- Holds one wheel's gear motor in the side of a mower's sealed tub, and keeps water out. 40,000 a year.
- Distances in mm along the wheel axis, outward from the tub's outer face.
- Tub: 47 mm hole on the axis; four bosses for 4.2 mm screws at ±34 lengthwise and ±18 in height, faces at 13.
- Gear motor: 42 mm body, front face at 13, pilot 23.94 mm across and 4 long, four M3 threads on a 36 mm circle, 12 mm shaft.
- The shaft needs a 12 x 24 x 6 ball bearing near the wheel and a 12 x 22 x 7 lip seal outside it.
- The wheel's hub begins at 34; its load acts at 54.
- Worst load: 106 N upward, 7 N m of torque.
- Wet grass, mud, garden hose.

Shaft alignment settles this part. Bearing and gearbox pilot share one bore, so they cannot sit off each other. A moulded bore alone would vary too much for a press fit, so the seat is moulded undersize and bored to 23.92 mm, a light press on the bearing.

The rest is glass-filled nylon as moulded: a 4 mm plate, 84 x 54 mm, with a nose that ends at 32, 2 mm short of the hub. Four gussets tie the nose to the plate.

The wheel load acts 41 mm outside the bosses: 106 x 41 / 36 / 2 gives about 60 N on each of two screws. The torque adds 7000 / 38.5 / 4 = 45 N across each screw.

A spigot enters the tub's hole. Behind it a step leaves 1.6 mm for a 2 mm O-ring, squeezed by a fifth. Small pockets take an O-ring round each motor screw, since those holes also lead inside.

CAD program (CadQuery, mm):

```python
"""Motor mount. spare: what the moulding leaves in the bearing seat, to be bored."""

import math
import cadquery as cq

DRAFT = 1  # degrees, on walls
RIB_DRAFT = 0.55  # degrees, on ribs, bosses and bores
BIG = (4.2, 3.5, 4.7, 8.6)


def lean(height, draft=DRAFT):
    return abs(height) * math.tan(math.radians(draft))


def polar(radius, angle):
    return radius * math.cos(math.radians(angle)), radius * math.sin(math.radians(angle))


def turned(profile):
    """A profile of (radius, z) revolved about an upright axis."""
    return cq.Workplane("XZ").polyline(profile).close().revolve(360, (0, 0, 0), (0, 1, 0))


def pegs(centres, d, z0, z1, draft=RIB_DRAFT):
    """Round core pins, d across at z0 and narrowing to z1."""
    pin = cq.Solid.makeCone(
        d / 2,
        d / 2 - lean(z1 - z0, draft),
        abs(z1 - z0),
        cq.Vector(0, 0, z0),
        cq.Vector(0, 0, math.copysign(1, z1 - z0)),
    )
    return cq.Workplane("XY").pushPoints(centres).eachpoint(lambda loc: pin.moved(loc))


MOUNT_PLATE = 13  # the motor mounts' plates stand this far off the tub
MOUNT_SCREWS = [(x, y) for x in (-34, 34) for y in (-18, 18)]

GEAR_D = 42
GEAR_SCREWS = [polar(18, a) for a in range(45, 360, 90)]
GEAR_RING_SEAT = (5.4, 0.8)
WHEEL_BEARING = (12, 24, 6)  # 6901
BEARING_GRIP = 0.08  # the bored seats are this much tighter than their bearings
MOUNT_THICK, MOUNT_NOSE = 4, 32
WHEEL_BEARING_Z, SHAFT_SEAL_Z = MOUNT_PLATE + MOUNT_THICK, MOUNT_NOSE - 7

spare = 0

bore, seat, face = GEAR_D / 2 + 0.15, (WHEEL_BEARING[1] - BEARING_GRIP - spare) / 2, MOUNT_PLATE + MOUNT_THICK
shoulder = WHEEL_BEARING_Z + WHEEL_BEARING[2]
gusset = (
    cq.Workplane("XY", origin=(20, 0, face))
    .rect(12, 2.6)
    .workplane(offset=MOUNT_NOSE - 3 - face)
    .center(-5.2, 0)
    .rect(1.6, 2.2)
    .loft(ruled=True)
)

plate = cq.Sketch().rect(84, 54).vertices().fillet(9)
mount = cq.Workplane("XY", origin=(0, 0, MOUNT_PLATE)).placeSketch(plate).extrude(MOUNT_THICK, taper=DRAFT)
mount = mount.union(turned([
    (0, -4), (22.7, -4), (23.1, -3), (23.2, 1.6), (25.4, 1.6), (25.55, MOUNT_PLATE),
    (15.2, MOUNT_PLATE), (15.1, face), (14.9, MOUNT_NOSE), (0, MOUNT_NOSE),
]))
for a in range(0, 360, 90):
    mount = mount.union(gusset.rotate((0, 0, 0), (0, 0, 1), a))

mount = mount.cut(turned([
    (0, -4), (bore + 0.5, -4), (bore + 0.16, -3), (bore, MOUNT_PLATE),
    (WHEEL_BEARING[1] / 2 + 0.5, MOUNT_PLATE), (seat, MOUNT_PLATE + 0.54 + spare / 2),
    (seat - spare / 6, shoulder), (9.8, shoulder), (9.8, SHAFT_SEAL_Z),
    (10.88, SHAFT_SEAL_Z), (10.94, MOUNT_NOSE - 0.7), (11.4, MOUNT_NOSE), (0, MOUNT_NOSE),
]))

# O-rings close the holes of the gearbox screws.
mount = mount.cut(pegs(GEAR_SCREWS, GEAR_RING_SEAT[0], MOUNT_PLATE, MOUNT_PLATE + GEAR_RING_SEAT[1]))
mount = mount.cut(pegs(GEAR_SCREWS, 3.4, face, MOUNT_PLATE))
mount = mount.cut(pegs(MOUNT_SCREWS, BIG[2], face, MOUNT_PLATE))

result = mount
```
